- Last gear of a toy robot's shoulder drive. It turns the arm's hub, but must let go when a child forces the arm.
- Datum: the hub's axis; z = 0 where a spring's end presses the gear towards +z.
- Spring: 12.2 mm outside, 20.5 N, 1.6 N/mm, with room to shorten by 1.3 mm.
- Hub shaft: 9.95 mm; the gear turns and slides on it.
- Hub flange at z = 5.25, with eight face teeth pointing at the gear: tips at z = 4.05, 1.2 mm wide there, 45° flanks, from radius 6.7 to 9.6 mm.
- Driving pinion: acetal, 10 teeth, module 0.7, profile shift +0.35, axis 16.1 mm away, from z = -3.2 to 4.3. Reduction 3.6:1.
- Torque: carry 0.2 N m; slip before the motor's limit of 0.31 N m.
- Yearly need: 200,000.

The reduction and the centre distance fix 36 teeth of module 0.7, shifted by -0.35 to match the pinion. The rim is 4 mm wide. A forced arm loads the teeth until the clutch slips, at 0.25 N m (see below): a tooth then carries 0.25 / 0.0126 = 20 N, or about 24 MPa with a form factor of 0.3. That suits PA6, which also wears well against an acetal pinion.

Eight face teeth stand on one side, 1.2 mm high with 45° flanks like the hub's. Their straight flanks touch the hub's at the inner end, 6.8 mm from the axis. Dry friction of 0.2 would raise their slip torque by half: 20.5 N x 6.8 mm x 1.5 = 0.21 N m, and 0.23 with the spring 1.2 mm shorter. But the gear must also slide in the mesh and on the shaft, both pressed by the tooth force, which acts at 12.6 mm x cos 20° = 11.8 mm. Dry, it would slip only at 0.23 / (1 - 2 x 0.2 x 6.8 x 1.5 / 11.8) = 0.35 N m, which misses the motor's limit by 0.04 N m. So face teeth, gear teeth and bore get a synthetic grease for plastic gears at assembly. It brings friction down to about 0.1, and the factor of 1.5 to 1.1 / 0.9 = 1.22. With 20.5 N the clutch would then slip at 0.22 N m, but at 0.18 if friction fell to 0.05, too little to carry 0.2. The spring's designer is therefore asked for 24 N: the same wire, coils and rate, but 3.5 / 1.6 = 2.2 mm longer when free. Shortened by 1.2 mm it gives 25.9 N, and the clutch slips at 25.9 N x 6.8 mm x 1.22 / (1 - 2 x 0.1 x 6.8 x 1.22 / 11.8) = 0.25 N m, inside the window asked for. Frictions of 0.05 and 0.14 give 0.21 and 0.30 N m, still inside. Without grease this spring would hold until 0.40 N m, so the grease must not be left out. To slip, the gear slides 1.2 mm down the shaft and stays in mesh, because the pinion runs on below it.

The 10.12 mm bore leaves room to turn and slide, with a lead-in at both ends. The plain underside takes the spring. The mould parts at a face, so the teeth need no slides.

The model, in CadQuery:

```python
"""Clutch gear. Grease its face teeth, gear teeth and bore at assembly; it runs with a clutch spring of 24 N."""

import math
import cadquery as cq

HEAVY_MODULE = 0.7
SHIFT = 0.35
BACKLASH = 0.05
BIG_T = 36
CLUTCH_FACE = 4
DOG_H = 1.2
DOGS = 8
HUB_SHAFT = 10
HUB_PLAY = 0.12


def polar(r, degrees):
    return r * math.cos(math.radians(degrees)), r * math.sin(math.radians(degrees))


def teeth(count, module, height, shift):
    """An involute spur gear of 20 degrees with a tooth on +X."""
    pitch, tip, root = (module * (count / 2 + k) for k in (0, 1 + shift, shift - 1.25))
    pressure = math.radians(20)
    base = pitch * math.cos(pressure)

    def involute(a):
        return math.tan(a) - a

    def half(r):
        thickness = module * (math.pi / 2 + 2 * shift * math.tan(pressure)) - BACKLASH
        return math.degrees(thickness / (2 * pitch) + involute(pressure) - involute(math.acos(min(base / r, 1))))

    def point(r, way, k):
        return polar(r, 360 * k / count + way * half(r))

    middle = (base + tip) / 2
    profile = cq.Workplane("XY").moveTo(*point(root, -1, 0))
    for k in range(count):
        if k:
            profile = profile.lineTo(*point(root, -1, k))
        profile = (
            profile.lineTo(*point(base, -1, k))
            .threePointArc(point(middle, -1, k), point(tip, -1, k))
            .lineTo(*point(tip, 1, k))
            .threePointArc(point(middle, 1, k), point(base, 1, k))
            .lineTo(*point(root, 1, k))
        )
    return profile.close().extrude(height)


def bore(d, z0, z1, lead=0.2):
    """A bore along Z with a lead-in at each end."""
    return (
        cq.Workplane("XZ")
        .polyline([(0, z0), (d / 2 + lead, z0), (d / 2, z0 + 1.5 * lead), (d / 2, z1 - 1.5 * lead), (d / 2 + lead, z1), (0, z1)])
        .close()
        .revolve(360, (0, 0, 0), (0, 1, 0))
    )


# Face teeth with flanks of 45 degrees, which ride over each other when the arm is forced.
dog = (
    cq.Workplane("YZ", origin=(6.7, 0, 0))
    .polyline([
        (-0.6 - DOG_H - 0.3, CLUTCH_FACE - 0.3),
        (0.6 + DOG_H + 0.3, CLUTCH_FACE - 0.3),
        (0.6, CLUTCH_FACE + DOG_H),
        (-0.6, CLUTCH_FACE + DOG_H),
    ])
    .close()
    .extrude(9.6 - 6.7)
)

part = teeth(BIG_T, HEAVY_MODULE, CLUTCH_FACE, -SHIFT)
for k in range(DOGS):
    part = part.union(dog.rotate((0, 0, 0), (0, 0, 1), 360 * k / DOGS))

result = part.cut(bore(HUB_SHAFT + HUB_PLAY, 0, CLUTCH_FACE))
```
